Chest plate of a toy robot, 60,000 a year. It guides ten keys and a slider, and carries their board. Datum: X to the robot's left, Y up from the floor, Z forward.

Keys (polygons over the corner circle, corners rounded 0.8):
- circle 13.4 (-19.6,147.4)
- rectangle 16.4x8.2 (0,147.4)
- hexagon 13.8 (19.6,147.4)
- star 15.4 (-23.3,132)
- rhombus 10.6x16.4 (-8,132)
- triangle 15.8 (8,130.8)
- square 10.2x10.2 (23.3,132)
- pentagon 13.4 (-24,115.4)
- oval 19x10.2 (0,115.4)
- heart 14.3x12 (24,115.4)

The slider's 7 mm stem moves 2.5 mm each way along X at (0,100). The board's front is at Z 30.6, its holes at (±14,107) and (±14,138.8). The chest's surface is at Z 30 at Y 79, 36.5 at Y 112 to 128, 33.5 at Y 158. Behind the plate it has a window for the board and its posts, from Y 93 to 155 and up to 30 mm to each side. Its 2.3 mm screws come from inside, with seats at (0,87.5,31.4) and (±17,158.6,27.9). Children press hard and pick at edges.

The plate has to hold keys, board and slider in line and leave no edge to pick at. Moulded ABS does this in one shot: openings, skirt and screw posts come from the same tool, so the keys line up with the board.

The front is a shallow double curve, 110 mm in radius across and 230 along, so that it follows the chest. It is 2 mm thick, because ten openings weaken it. A 1.4 mm skirt runs back all round and is cut to the chest's surface with 0.05 mm to spare. That closes the edge, and the tool parts along the same line.

Each key opening is 0.25 mm larger all round than its key, so that keys slide without wedging. The slider's slot is 7.4 mm wide with a 45 degree mouth.

Seven cored posts grow from the back: three take the chest's screws and four carry the board. No screw shows from the front. The outer edge is rounded by 1.2 mm.

The model, in FreeCAD:

```python
"""Shield."""

import math
import FreeCAD as App
import Part
from FreeCAD import Vector

DRAFT, RIB_DRAFT = 1.0, 0.6
PLAY = 0.25  # between mouldings that run on each other
SNUG = 0.05  # between mouldings that lie on each other
LEAD_IN = 0.3  # chamfer at the mouth of a bore and the tip of a pin
REACH = 60  # cutters and bosses run this far before they are trimmed
SMALL = {"pilot": 1.8, "boss": 4.6, "floor": 1.4}
TORSO = [(66, -14, 14, -11, 11, 2.2), (72, -28, 28, -22.5, 23, 2.3), (79, -38, 38, -29.5, 30, 2.7), (88, -44.5, 44.5, -32, 34, 3.2),
         (100, -45.8, 45.8, -32, 36, 3.2), (112, -45.3, 45.3, -32, 36.5, 3.1), (128, -43.5, 43.5, -32, 36.5, 3), (145, -39.5, 39.5, -31.5, 35.3, 3),
         (158, -36, 36, -30.5, 33.5, 2.8), (163.5, -33, 33, -29.8, 31, 2.35), (168, -27.5, 27.5, -27, 27.5, 2)]
SHIELD_SCREWS = [(0, 87.5, 30), (17, 158.6, 26.5), (-17, 158.6, 26.5)]  # x, y, z under the head
SHIELD_TIP, SHIELD_BELLY, SHIELD_HIP = (0, 79.8), (21.5, 94.5), (36.6, 113)
SHIELD_WAIST, SHIELD_CORNER, SHIELD_EAR, SHIELD_NOTCH = (31.3, 137), (28.3, 161.8), (10.8, 163), (8, 156.8)
SHIELD_APEX_Y, SHIELD_APEX_Z, SHIELD_R_ACROSS, SHIELD_R_ALONG = 113, 41.2, 110, 230
SHIELD_WALL, SHIELD_SKIRT, SHIELD_BASE_Z = 2, 1.4, 20
KEYS = {"circle": (-19.6, 147.4), "rectangle": (0, 147.4), "hexagon": (19.6, 147.4),
        "star": (-23.3, 132), "rhombus": (-8, 132), "triangle": (8, 130.8), "square": (23.3, 132),
        "pentagon": (-24, 115.4), "oval": (0, 115.4), "heart": (24, 115.4)}
SLIDER_Y = 100
SLIDER_D = 7
SLIDER_STEP = 2.5
BOARD, BOARD_Z = 1.2, 29.4  # thickness, and its back
BOARD_SCREWS = [(s * 14, y) for s in (1, -1) for y in (107, 138.8)]


def spline(points, start, end):
    """A cubic curve through points at even parameters, with start and end as its derivatives at the ends."""
    last = len(points) - 1
    poles = [points[0], points[0] + start * (1 / 3), *points[1:-1], points[-1] - end * (1 / 3), points[-1]]
    for _ in range(40):  # each round brings the poles closer to the curve that meets the points
        for k in range(1, last):
            a = 1 / 4 if k == 1 else 1 / 6
            c = 1 / 4 if k == last - 1 else 1 / 6
            poles[k + 1] = (points[k] - poles[k] * a - poles[k + 2] * c) * (1 / (1 - a - c))
    curve = Part.BSplineCurve()
    curve.buildFromPolesMultsKnots(poles, [4] + [1] * (last - 1) + [4], [float(k) for k in range(last + 1)], False, 3)
    return curve.toShape()


def section(y, x0, x1, z0, z1, n, slope):
    """The outline at height y: x0 to x1 wide on the parting, z0 to z1 deep. n: 2 an ellipse, 3 full. Both halves lean in by slope."""
    x, half, edges = (x0 + x1) / 2, (x1 - x0) / 2, []
    for high in (z1, z0):
        lean = min(slope * abs(high), 0.6 * half)
        turns = [k * math.pi / 400 for k in range(401)]
        rise = [abs(math.sin(t)) ** (2 / n) if 0 < k < 400 else 0 for k, t in enumerate(turns)]
        fine = [Vector(x + (half - lean * r) * math.copysign(abs(math.cos(t)) ** (2 / n), math.cos(t)), y, high * r) for t, r in zip(turns, rise)]
        run = [0]
        for a, b in zip(fine, fine[1:]):
            run.append(run[-1] + a.distanceToPoint(b))
        points = [fine[0]]
        for k in range(1, 12):
            s = run[-1] * k / 12
            i = sum(r <= s for r in run) - 1
            points.append(fine[i] + (fine[i + 1] - fine[i]) * ((s - run[i]) / (run[i + 1] - run[i])))
        points.append(fine[-1])
        ways = [Vector(-lean, 0, way * high).normalize() * (run[-1] / 12) for way in (1, -1)]
        edges.append(spline(points, *ways))
    return Part.Wire(edges)


def even(rows, count):
    """Rows at even steps, on curves that pass through the given ones and never overshoot them."""
    steps = [math.hypot(b[0] - a[0], max(abs(v - u) for u, v in zip(a[1:5], b[1:5]))) for a, b in zip(rows, rows[1:])]
    rates = [[(v - u) / h for u, v in zip(a, b)] for a, b, h in zip(rows, rows[1:], steps)]
    slopes = [rates[0], *([2 * p * q / (p + q) if p * q > 0 else 0 for p, q in zip(a, b)] for a, b in zip(rates, rates[1:])), rates[-1]]
    out = []
    for i in range(count):
        s, k = i * sum(steps) / (count - 1), 0
        while k < len(steps) - 1 and s > steps[k]:
            s, k = s - steps[k], k + 1
        t, h = s / steps[k], steps[k]
        out.append([(1 + 2 * t) * (1 - t) ** 2 * a + t * (1 - t) ** 2 * h * p + t * t * (3 - 2 * t) * b + t * t * (t - 1) * h * q
                    for a, b, p, q in zip(rows[k], rows[k + 1], slopes[k], slopes[k + 1])])
    return out


def body(rows, inset=0.0, count=14):
    """A smooth solid along Y through rows (y, x0, x1, z0, z1, n); its skin lies inset under the one that the rows give."""
    rows, wires = even(rows, count), []
    for k, (y, x0, x1, z0, z1, n) in enumerate(rows):
        a, b = rows[max(k - 1, 0)], rows[min(k + 1, count - 1)]
        leans = [math.atan2((b[i] - a[i]) * way, b[0] - a[0]) for i, way in ((1, -1), (2, 1), (3, -1), (4, 1))]
        mean = sum(leans) / 4
        d0, d1, d2, d3 = (inset * (1 - math.sin(mean) * math.sin(t)) / math.cos(t) for t in leans)
        steep = min(1 / math.cos(max(map(abs, leans[:2]))), 4)
        wires.append(section(y + inset * math.sin(mean), x0 + d0, x1 - d1, z0 + d2, z1 - d3, n, lean(steep, DRAFT)))
    return Part.makeLoft(wires, True, False, False, 8)


def lean(height, degrees=RIB_DRAFT):
    return abs(height) * math.tan(math.radians(degrees))


def polar(radius, degrees):
    return Vector(radius * math.cos(math.radians(degrees)), radius * math.sin(math.radians(degrees)), 0)


def peg(x, y, d, z0, z1, draft=RIB_DRAFT):
    """A round boss or core pin at x, y: d across at z0, and wider by its draft at z1."""
    return Part.makeCone(d / 2, d / 2 + lean(z1 - z0, draft), abs(z1 - z0), Vector(x, y, z0), Vector(0, 0, z1 - z0))


def lead_in(x, y, d, z, way):
    """The chamfer at z of a bore d across that opens toward way."""
    return peg(x, y, d - LEAD_IN, z - way * 1.5 * LEAD_IN, z + way * LEAD_IN / 10, 45)


def prism(low, z0, high, z1):
    """The solid with straight flanks from the outline low at z0 to the outline high at z1."""
    return Part.makeLoft([low.translated(Vector(0, 0, z0)), high.translated(Vector(0, 0, z1))], True, True)


def post(screw, x, y, z, way, length=REACH):
    """The cored boss that takes a screw coming from the side way (1 or -1); its end face is at z."""
    boss = peg(x, y, screw["boss"], z, z - way * length)
    bore = peg(x, y, screw["pilot"], z, z - way * length, -RIB_DRAFT)
    return boss.cut(bore).cut(lead_in(x, y, screw["pilot"], z, way))


def flip(point):
    """The point or direction on the other side of the YZ plane."""
    return Vector(-point.x, point.y, point.z)


def flipped(bends):
    """The bends on the other side of the YZ plane, in running order."""
    return [[flip(point) for point in reversed(points)] for points in reversed(bends)]


def outward(a, b):
    """The direction out of a counterclockwise outline on its side from a to b."""
    way = (b - a).normalize()
    return Vector(way.y, -way.x, 0)


def meet(a, from_a, b, from_b):
    """The point at these distances from a and b, on the left of the way from a to b."""
    gap = a.distanceToPoint(b)
    way = (b - a).normalize()
    along = (gap ** 2 + from_a ** 2 - from_b ** 2) / (2 * gap)
    return a + way * along + Vector(-way.y, way.x, 0) * math.sqrt(from_a ** 2 - along ** 2)


def bend(centre, radius, start, end):
    """Three points of an arc between two outward directions; the radius of a hollow arc is negative."""
    return [centre + start * radius, centre + (start + end).normalize() * radius, centre + end * radius]


def round_corner(before, corner, after, radius, grow=0.0):
    """The bend that rounds a corner between straight sides, in an outline that is then larger by grow."""
    start, end = outward(before, corner), outward(corner, after)
    if start.cross(end).z < 0:
        radius = -radius
    centre = corner - (start + end) * (radius / (1 + start.dot(end)))
    return bend(centre, radius + grow, start, end)


def join(bends):
    """A closed wire of bends, with straight lines across the gaps."""
    edges = []
    for points, following in zip(bends, bends[1:] + bends[:1]):
        edges.append(Part.Arc(*points).toShape())
        if points[2].distanceToPoint(following[0]) > 1e-6:
            edges.append(Part.LineSegment(points[2], following[0]).toShape())
    return Part.Wire(edges)


def torso_skin(inset=0.0):
    return body(TORSO, inset, 18)


def shield_face(inset=0.0):
    """The shield's front is part of a ring; this solid lies inset behind it."""
    radius = SHIELD_R_ACROSS - inset
    drop = radius - math.sqrt(radius ** 2 - REACH ** 2)
    apex = Vector(0, SHIELD_APEX_Y, SHIELD_APEX_Z - inset)
    left, right = apex + Vector(-REACH, 0, -drop), apex + Vector(REACH, 0, -drop)
    sides = Part.makePolygon([right, Vector(REACH, SHIELD_APEX_Y, 0), Vector(-REACH, SHIELD_APEX_Y, 0), left])
    profile = Part.Face(Part.Wire([Part.Arc(left, apex, right).toShape(), *sides.Edges]))
    centre = Vector(0, SHIELD_APEX_Y, SHIELD_APEX_Z - SHIELD_R_ALONG)
    return profile.rotated(centre, Vector(1, 0, 0), -20).revolve(centre, Vector(1, 0, 0), 40)


def shield_z(x, y):
    return SHIELD_APEX_Z - x ** 2 / (2 * SHIELD_R_ACROSS) - (y - SHIELD_APEX_Y) ** 2 / (2 * SHIELD_R_ALONG)


def shield_outline(grow=0.0):
    tip, belly, hip = (Vector(*p) for p in (SHIELD_TIP, SHIELD_BELLY, SHIELD_HIP))
    waist, corner, ear, notch = (Vector(*p) for p in (SHIELD_WAIST, SHIELD_CORNER, SHIELD_EAR, SHIELD_NOTCH))
    lower, upper = Part.Circle(tip, belly, hip), Part.Circle(hip, waist, corner)
    a, ra, b, rb = lower.Center, lower.Radius, upper.Center, upper.Radius

    # centres of the roundings at the tip, the hip and the corner
    tip_centre = meet(flip(a), ra - 4, a, ra - 4)
    hip_centre = meet(b, rb + 5, a, ra - 5)
    top, along = outward(corner, ear), (ear - corner).normalize()
    start = corner - top * 6
    run = (start - b).dot(along)
    corner_centre = start + along * (math.sqrt(run ** 2 - (start - b).dot(start - b) + (rb + 6) ** 2) - run)

    at_tip, at_hip = (tip_centre - a).normalize(), (hip_centre - a).normalize()
    at_waist, at_corner = (b - hip_centre).normalize(), (b - corner_centre).normalize()
    half = [bend(a, ra + grow, at_tip, at_hip),
            bend(hip_centre, 5 + grow, at_hip, at_waist),
            bend(b, grow - rb, at_waist, at_corner),
            bend(corner_centre, 6 + grow, at_corner, top),
            round_corner(corner, ear, notch, 3, grow),
            round_corner(ear, notch, flip(notch), 1, grow)]
    return join([bend(tip_centre, 4 + grow, flip(at_tip), at_tip), *half, *flipped(half)])


def shield_body(skirt, wall):
    z0, z1 = SHIELD_BASE_Z - bool(skirt), SHIELD_APEX_Z + 1
    grow = 0.4 - skirt
    return prism(shield_outline(grow), z0, shield_outline(grow - lean(z1 - z0, 3)), z1).common(shield_face(wall))


def heart_outline(grow=0.0):
    side, point = Vector(6.3, -0.8), Vector(0, -6.9)
    lobe = Part.Circle(Vector(0, 3.2), Vector(3.8, 5.3), side)
    centre, radius = lobe.Center, lobe.Radius
    at_side = (side - centre).normalize()
    chord = point - side
    flank_radius = -chord.dot(chord) / (2 * at_side.dot(chord))
    flank = side - at_side * flank_radius
    low = meet(flip(flank), flank_radius - 0.8, flank, flank_radius - 0.8)
    dip = meet(flip(centre), radius + 0.8, centre, radius + 0.8)
    at_low, at_dip = (low - flank).normalize(), (dip - centre).normalize()
    half = [bend(flank, flank_radius + grow, at_low, at_side), bend(centre, radius + grow, at_side, at_dip)]
    return join([bend(low, 0.8 + grow, flip(at_low), at_low), *half,
                 bend(dip, grow - 0.8, at_dip, flip(at_dip)), *flipped(half)])


def key_outline(name, grow=0.0):
    if name == "circle":
        return Part.Wire([Part.Circle(Vector(0, 0, 0), Vector(0, 0, 1), 6.7 + grow).toShape()])
    if name == "oval":
        return Part.Wire([Part.Ellipse(Vector(0, 0, 0), 9.5 + grow, 5.1 + grow).toShape()])
    if name == "heart":
        return heart_outline(grow)
    if name == "star":
        corners = [polar(3.8 if k % 2 else 7.7, 90 + 36 * k) for k in range(10)]
    elif name == "rhombus":
        corners = [Vector(5.3, 0), Vector(0, 8.2), Vector(-5.3, 0), Vector(0, -8.2)]
    elif name in ("rectangle", "square"):
        w, h = {"rectangle": (16.4, 8.2), "square": (10.2, 10.2)}[name]
        corners = [Vector(w / 2, -h / 2), Vector(w / 2, h / 2), Vector(-w / 2, h / 2), Vector(-w / 2, -h / 2)]
    else:
        sides, radius, turn = {"triangle": (3, 7.9, 90), "pentagon": (5, 6.7, 90), "hexagon": (6, 6.9, 0)}[name]
        corners = [polar(radius, turn + 360 * k / sides) for k in range(sides)]
    return join([round_corner(corners[k - 1], corners[k], corners[(k + 1) % len(corners)], 0.8, grow) for k in range(len(corners))])


def slider_slot(grow=0.0):
    x, r = SLIDER_STEP + 0.05, (SLIDER_D + 0.4) / 2 + grow
    end = [Vector(x, SLIDER_Y - r), Vector(x + r, SLIDER_Y), Vector(x, SLIDER_Y + r)]
    return join([end, *flipped([end])])


shield = shield_body(0, 0)
front = max(shield.Faces, key=lambda f: f.CenterOfMass.z)
shield = shield.makeFillet(1.2, front.Edges)
shield = shield.cut(shield_body(SHIELD_SKIRT, SHIELD_WALL))
shield = shield.cut(torso_skin(-SNUG))

posts = [post(SMALL, x, y, z + SMALL["floor"], -1, 20) for x, y, z in SHIELD_SCREWS] + [post(SMALL, x, y, BOARD_Z + BOARD, -1, 20) for x, y in BOARD_SCREWS]
skin = shield_face(SHIELD_WALL / 2)
shield = shield.fuse([p.common(skin) for p in posts]).removeSplitter()

for name, (x, y) in KEYS.items():
    key = Part.Face(key_outline(name, PLAY)).translated(Vector(x, y, BOARD_Z))
    shield = shield.cut(key.extrude(Vector(0, 0, 20)))
slot = Part.Face(slider_slot()).translated(Vector(0, 0, BOARD_Z))
shield = shield.cut(slot.extrude(Vector(0, 0, 20)))
z0, z1 = shield_z(0, SLIDER_Y) - 0.8, SHIELD_APEX_Z + 1
shield = shield.cut(prism(slider_slot(), z0, slider_slot(lean(z1 - z0, 45)), z1))

result = shield
Part.show(result)
```
